- Small plate in a contactor's arc chamber. Two lie over each fixed contact, to draw the arc off the contacts, divide it and cool it.
- Duty: 45 A at 400 V AC, many times; now and then a short circuit.
- Datum: the pole's centre, on the fixed contact's upper face; y outward along the current, in mm.
- The contact tips end at y = 15.5. The moving contact, 9.4 wide with 4 mm corner radii, ends at y = 16.5 and passes the upper plate's height at every stroke. It must not touch them.
- Side walls: 13.6 apart.
- Cover: a post whose face is at y = 26.2 has slots 4.94 wide and 1 high, with their lower faces at z = 1.5 and 4.5. They run right through the post, which is 2.5 deep, and there is free room behind it. The plates must hold in them by themselves while the cover is handled.
- Ribs on the housing, 10.3 apart, end at y = 16.3 and can stop a plate that works loose.
- Hot gas, damp air. 96,000 a year.

Steel is what makes this plate work: the arc's own magnetic field pulls it toward iron. At 96,000 a year the part is blanked in one stroke from 1 mm DC01, then nickel plated against rust.

The body is 13 mm wide, 0.3 short of each side wall, so little of the arc can slip past. It begins at y = 16.5, directly beyond the moving contact. A V, nearly 10 wide and 5.2 deep, opens toward the contacts. It draws the arc inward to its root, and it leaves the rounded end of the moving contact more than 1.5 mm of room as that passes.

A tang 5 mm wide goes into the 4.94 slot, so it is pressed in by 0.06 and needs no other fixing. It is 3.2 long, enough to use the post's full depth. The two prongs beside the V end 0.2 mm from the housing's ribs, which keep the plate home if heat ever loosens the press fit.

The model, in CadQuery:

```python
"""Splitter. Lies across the arc; the V draws it in, and the tang is pressed into the cover.

x and y are the brief's; z = 0 is the plate's underside, which lies 1.5 or 4.5 above the fixed contact.
"""

import cadquery as cq
from math import dist

POLE = 16
SPLITTER_T = 1
SPLITTER_Y = 16.5
CHUTE_Y = 26
TANG = 5


def both_sides(half):
    return half + [(-x, y) for x, y in reversed(half)]


shoulder, side = CHUTE_Y + 0.15, POLE / 2 - 1.5
outline = [(0, SPLITTER_Y + 5.5), *both_sides([(side - 1.8, SPLITTER_Y), (side, SPLITTER_Y), (side, shoulder),
                                               (TANG / 2, shoulder), (TANG / 2, shoulder + 3.2)])]
splitter = (
    cq.Workplane("XY")
    .polyline(outline).close()
    .extrude(SPLITTER_T)
    .edges("|Z")
    .filter(lambda e: dist((abs(e.Center().x), e.Center().y), (TANG / 2, shoulder)) > 1)
    .fillet(0.5)
)

result = splitter
```
